Design the small gear on the motor of a toy car, 20,000 a year. A pupil pushes it on by hand, with 70 N at most, and nothing else may be needed to place it.

The motor's shaft is 2 mm across and stands 6 mm out of the motor's face. Round it is a boss, 6 mm across and 1.2 mm high, which the gear mustn't rub. The mating gear is acetal, with 51 teeth of module 0.5, 20° pressure angle, profile shift -0.5 and teeth thinned by 0.18 mm. It is 26 mm across the tips and 23.35 mm across the roots. Its 3 mm face lies from 3.8 to 6.8 mm from the motor's face and wanders 0.6 mm each way.

The ratio is 3:1. Centres are drawn at 17.15 mm, settle to 17.01, and may close to 16.7. The motor gives up to 0.87 N mm and 2,200 rpm. It runs dry.

A ratio of 3 against 51 teeth means 17. The profile shift is +0.5, which balances the mating gear's -0.5 and keeps the working centres near 17 mm. A dedendum of 1.65 modules, counted before the shift, leaves room when the centres close to 16.7 mm, and each tooth is thinned by 0.04 mm.

It is moulded in nylon, which runs dry on acetal.

The bore is blind and 4 mm deep. The shaft bottoms in it with the pinion 2 mm from the motor's face, so it stops 0.8 mm short of the boss and the pupil has nothing to measure. The teeth are 6 mm wide and reach 1.8 and 1.2 mm past the mating face, more than its 0.6 mm of wander.

For the grip, the 2.1 mm bore guides the shaft and four ribs in its last 3 mm, with 1.9 mm between crests, crush under the push. The force is still to be tried.

CAD program (build123d, mm):

```python
"""Pinion. z = 0 is its end toward the motor, 2 mm from the motor's face, and z points away from the motor."""

from math import acos, cos, degrees, hypot, pi, radians, sin, tan
from build123d import *

BORE = 2.1  # wheels, gear and pinion slide on their 2 mm shafts as far as the crush ribs
CRUSH_RIBS, CRUSH_W, CRUSH_L = 4, 0.2, 3  # they yield under a hand's push, which spares the hub
CRUSH_D = 1.9  # between the ribs' crests
BORE_LEAD = 0.3
MODULE, PRESSURE_ANGLE = 0.5, 20
PINION_TEETH = 17
SHIFT = 0.5  # plus on the pinion, minus on the gear, which keeps it 2 mm off the ground
PINION_THIN = 0.04
DEDENDUM = 1.65  # in modules, deep so that the teeth clear with the centres closed to 16.7
ROOT_R = 0.15
PINION_W = 6
PINION_DEEP = 4  # of its blind bore
UP = (Align.CENTER, Align.CENTER, Align.MIN)


def polar(r, angle):
    return r * cos(radians(angle)), r * sin(radians(angle))


def teeth_sketch(teeth, shift, thin):
    """An involute spur wheel with one tooth on +x; its flanks are radial under the base circle."""
    pitch, alpha = MODULE * teeth / 2, radians(PRESSURE_ANGLE)
    base, tip, root = pitch * cos(alpha), pitch + MODULE * (1 + shift), pitch - MODULE * (DEDENDUM - shift)
    thick = MODULE * (pi / 2 + 2 * shift * tan(alpha)) - thin

    def half_angle(r):
        roll = acos(min(base / r, 1))
        return degrees(thick / (2 * pitch) + tan(alpha) - alpha - tan(roll) + roll)

    flank = [base + (tip - base) * (k / 4) ** 2 for k in range(5)]
    step = 360 / teeth
    with BuildSketch() as wheel:
        with BuildLine():
            for middle in (k * step for k in range(teeth)):
                rising = [polar(r, middle - half_angle(r)) for r in flank]
                falling = [polar(r, middle + half_angle(r)) for r in reversed(flank)]
                front, back = (polar(root, middle + way * half_angle(root)) for way in (-1, 1))
                Line(front, rising[0])
                Spline(*rising)
                ThreePointArc(rising[-1], polar(tip, middle), falling[0])
                Spline(*falling)
                Line(falling[-1], back)
                ThreePointArc(back, polar(root, middle + step / 2), polar(root, middle + step - half_angle(root)))
        make_face()
        fillet([v for v in wheel.vertices() if hypot(v.X, v.Y) < root + 0.01], ROOT_R)
    return wheel.sketch


def ribbed_bore(depth, rib_length=CRUSH_L):
    """The room for a 2 mm shaft, from its mouth at z = 0: a lead-in, a plain guide, and crush ribs at the far end."""
    with BuildPart() as bore:
        Cone(BORE / 2 + BORE_LEAD, BORE / 2, BORE_LEAD, align=UP)
        Cylinder(BORE / 2, depth, align=UP)
        with BuildSketch(Plane.XY.offset(depth)):
            with PolarLocations(BORE / 2, CRUSH_RIBS, 180 / CRUSH_RIBS):
                Rectangle(BORE / 2, CRUSH_W)
            Circle(CRUSH_D / 2, mode=Mode.SUBTRACT)
        extrude(amount=-rib_length, mode=Mode.SUBTRACT)
    return bore.part


teeth, bore = teeth_sketch(PINION_TEETH, SHIFT, PINION_THIN), ribbed_bore(PINION_DEEP)
with BuildPart() as pinion:
    extrude(teeth, PINION_W, dir=(0, 0, 1))
    add(bore, mode=Mode.SUBTRACT)  # the motor's shaft bottoms in it

result = pinion.part
```
